A dome-shaped lidar on a robot's head needs a guard of two crossed wire hoops. Design the base that holds the hoops on the lidar; it must come off again, so that the lidar can be changed.

The lidar has a round neck, 61 mm across, that rises from a step 64 mm across. From that step, the neck is 11 mm high and the clear dome starts directly above it, where nothing but the hoops may stand. The housing below is 80 by 82 mm. Behind it, the head's roof rises to about 8.5 mm above the step; in front, the roof stays below the step.

Each hoop is a half circle of 3 mm stainless wire with straight legs 7 mm long, 71 mm apart between centres. The two stand at right angles, and one must pass over the other at the top. The guard meets knocks from hands and branches, in rain. We need 50 a year.

The neck is round and the height is short, so I turn a ring from 6061. It is 61.6 mm inside and slips over the neck with 0.3 mm of play all round. It rests on the step and is 11 mm high, so it ends exactly where the dome begins. Outside it is 78 mm, just within the housing.

The hoops' legs stand in four 3.1 mm holes drilled from the top on a radius of 35.5, and are glued. Two opposite holes are 7 mm deep and the other two only 4. Equal hoops then stand 3 mm apart in height, one wire's thickness, and cross without bending. The cost is a shorter hold for the upper hoop.

Two M3 set screws, 40 degrees apart, press on the neck from one side and pull the ring against the other. They lie well away from the hoops' holes, and loosening them frees the whole guard. The ring must go on with the screws facing the front: they sit 5.5 mm above the step, so at the rear the roof would keep a straight key out.

The model, in CadQuery:

```python
"""Cage ring."""

import cadquery as cq

DOME_R = 30.5
RING_OD = 78
RING_H = 11
HOOP_WIRE = 3
HOOP_LEG = 7
CAGE_R = 35.5
RING = [(DOME_R + 0.3, 0), (RING_OD / 2 - 1.5, 0), (RING_OD / 2, 1.5), (RING_OD / 2, RING_H - 0.6), (RING_OD / 2 - 0.6, RING_H), (DOME_R + 0.3, RING_H)]
RING_SET = [-20, 20]  # set screws


def turned(profile):
    """A piece revolved about z from its (radius, z) profile."""
    return cq.Workplane("XZ").polyline(profile).close().revolve(360, (0, 0, 0), (0, 1, 0))


def hoop_holes(start_angle, depth):
    """Two opposite holes for the hoop legs, down from the top of the ring."""
    return (
        cq.Workplane("XY", origin=(0, 0, RING_H))
        .polarArray(CAGE_R, start_angle, 360, 2)
        .circle((HOOP_WIRE + 0.1) / 2)
        .extrude(-depth)
    )


piece = (
    turned(RING)
    .cut(hoop_holes(45, HOOP_LEG))
    .cut(hoop_holes(135, HOOP_LEG - HOOP_WIRE))
)

set_screw = cq.Workplane("YZ", origin=(DOME_R - 1, 0, RING_H / 2)).circle(3 / 2).extrude(12)
for a in RING_SET:
    piece = piece.cut(set_screw.rotate((0, 0, 0), (0, 0, 1), a))

result = piece
```
